The moving half of a capacitive position sensor has to face a 5 mm probe, in a guard with a 5.3 mm bore, across a 0.07 mm gap. Behind its face lie a fixed wall at 2.5 mm, a 4.1 mm hole through that wall, and at 5.15 to 7.65 mm an alumina bush with a 2.5 mm bore, bonded in the moving platform, which is to carry it. It goes in through a 7 mm bore, takes a soldered lead, moves 21 µm with the platform and must keep the gap true from 10 to 40 °C beside a 17-4PH body; 200 are needed a year.

The face is 6.4 mm across: 0.7 mm wider than the probe all round, ten times the gap, so a small sideways error doesn't change the reading. It still passes the 7 mm bore. The disc is 2 mm thick and stays 0.5 mm clear of the wall behind it.

A 2.4 mm stem reaches through the wall with 0.85 mm to spare all round, and leaves a 0.05 mm bond line in the bush. Because the adhesive lies round the stem, not behind the disc, its swelling hardly moves the face. The stem ends 7.35 mm behind the face, 0.3 mm short of the bush's end.

Disc and stem are turned in one piece from 17-4PH, so they grow with the body. The face is lapped, and gold over nickel takes the solder.

CAD program (build123d, mm):

```python
"""Target plate."""

from build123d import *

SLIT = 0.3
INNER_X = 16
TARGET_D = 6.4
TARGET_T = 2
TARGET_FACE = 21
BUSH_BORE = 2.5
BUSH_L = 2.5
STEM_SHORT = 0.3
BOND = 0.05  # the epoxy lies round the stems, so its swelling leaves the gap alone
STEM_D = BUSH_BORE - 2 * BOND
BUSH_X = INNER_X - SLIT / 2 - BUSH_L
TARGET_L = TARGET_FACE - BUSH_X - STEM_SHORT
UP = (Align.CENTER, Align.CENTER, Align.MIN)
d = TARGET_D
thickness = TARGET_T
length = TARGET_L

with BuildPart() as plate:
    Cylinder(d / 2, thickness, align=UP)
    Cylinder(STEM_D / 2, length, align=UP)

result = plate.part
```
